- Two of these form the towing eye at the front of a harrow's tongue, one from above and one from below.
- Tongue: tube 100 mm wide and 80 mm high. Datum: its front end, at mid-height.
- Two M16 through bolts on the tongue's centreline, 35 and 175 mm behind the datum.
- Drawbar: 32 mm vertical pin, about 130 mm ahead of the datum, in a clevis with an opening 50 mm high. The eye must pitch and swing in it.
- Pull: 15 kN on the pair, up to 22° to either side of the tongue's axis.
- Outdoors, greased at best.
- Needed: 400 a year.

The tongue is 80 mm high and the clevis opens only 50 mm, so the eye has to be thinner than the tongue. Each strap is cranked by 40 mm at 45° to the tongue's middle, where it meets its twin. Welded together along their edges, the two make an eye 20 mm thick.

I use 10 mm S355 plate, laser-cut and bent on a press brake with a 12 mm inside radius. The first bend starts just ahead of the tongue's end.

Each strap takes 7.5 kN. If the weld at the eye gave no help, the crank would bend it by 7.5 × 40 = 300 N·m. At the front bolt hole this gives 218 MPa, plus 9 from the pull and about 28 from the sideways part, still below 355.

The eye is a 65 × 45 mm slot, which leaves 6.5 mm beside the pin. Its side lands are 27.5 mm wide.

The model, in FreeCAD:

```python
"""Hitch strap. Cranked to the tongue's middle, where its edges are welded to its twin's.

The origin is at the tongue's mid-height, 1050 mm behind its front end; -y is forward.
"""

from math import radians, tan
import FreeCAD as App
import Part
from FreeCAD import Vector

HOLE = {8: 9, 12: 13.5, 16: 17.5, 20: 22, 24: 26}  # ISO 273 clearance holes
DRAW_W = 100
DRAW_H = 80
HITCH_BOLTS = (-875, -1015)
STRAP_T, STRAP_R, STRAP_BEND, STRAP_TAIL, STRAP_KNEE, STRAP_TIP, STRAP_ROUND = 10, 12, 45, -830, -1060, -1255, 15
EYE_Y, EYE = -1180, (65, 45)  # takes a 32 mm drawbar pin


def strap_plan(stretch=0):
    """The strap from above; the eye lies further out by stretch in the flat blank."""
    tip, side = STRAP_TIP - stretch, DRAW_W / 2
    sides = Part.makePolygon([
        Vector(side, tip + STRAP_ROUND, 0),
        Vector(side, STRAP_TAIL, 0),
        Vector(-side, STRAP_TAIL, 0),
        Vector(-side, tip + STRAP_ROUND, 0),
    ])
    nose = Part.Arc(
        Vector(-side, tip + STRAP_ROUND, 0), Vector(0, tip, 0), Vector(side, tip + STRAP_ROUND, 0)
    ).toShape()
    outline = Part.Face(Part.Wire(sides.Edges + [nose]))

    eye_y, r = EYE_Y - stretch, EYE[1] / 2
    back, front = eye_y + (EYE[0] - EYE[1]) / 2, eye_y - (EYE[0] - EYE[1]) / 2
    eye = Part.Wire([
        Part.LineSegment(Vector(r, front, 0), Vector(r, back, 0)).toShape(),
        Part.Arc(Vector(r, back, 0), Vector(0, back + r, 0), Vector(-r, back, 0)).toShape(),
        Part.LineSegment(Vector(-r, back, 0), Vector(-r, front, 0)).toShape(),
        Part.Arc(Vector(-r, front, 0), Vector(0, front - r, 0), Vector(r, front, 0)).toShape(),
    ])
    bolts = [Part.Wire(Part.makeCircle(HOLE[16] / 2, Vector(0, y, 0))) for y in HITCH_BOLTS]
    return outline.cut([Part.Face(wire) for wire in [eye] + bolts])


high, low, plan = (DRAW_H + STRAP_T) / 2, STRAP_T / 2, strap_plan()
foot = STRAP_KNEE - (high - low) / tan(radians(STRAP_BEND))
miter = STRAP_T / 2 * tan(radians(STRAP_BEND / 2))
top, bottom = high + STRAP_T / 2, high - STRAP_T / 2  # faces of the raised end

# Corners of the cranked side profile
knee_outer, knee_inner = (STRAP_KNEE - miter, top), (STRAP_KNEE + miter, bottom)
foot_inner, foot_outer = (foot - miter, STRAP_T), (foot + miter, 0)


def bend_edges(shape, *corners):
    """Selects the edges across the strap at the given profile corners."""
    return [
        min(shape.Edges, key=lambda edge: edge.CenterOfMass.distanceToPoint(Vector(0, y, z)))
        for y, z in corners
    ]


profile = [
    (STRAP_TAIL, top), knee_outer, foot_inner, (STRAP_TIP - 1, STRAP_T),
    (STRAP_TIP - 1, 0), foot_outer, knee_inner, (STRAP_TAIL, bottom),
]
points = [Vector(-DRAW_W / 2, y, z) for y, z in profile]
strap = Part.Face(Part.makePolygon(points + points[:1])).extrude(Vector(DRAW_W, 0, 0))
strap = strap.makeFillet(STRAP_R + STRAP_T, bend_edges(strap, knee_outer, foot_outer))
strap = strap.makeFillet(STRAP_R, bend_edges(strap, knee_inner, foot_inner))
strap = strap.common(plan.extrude(Vector(0, 0, DRAW_H)))

result = strap
Part.show(result)
```
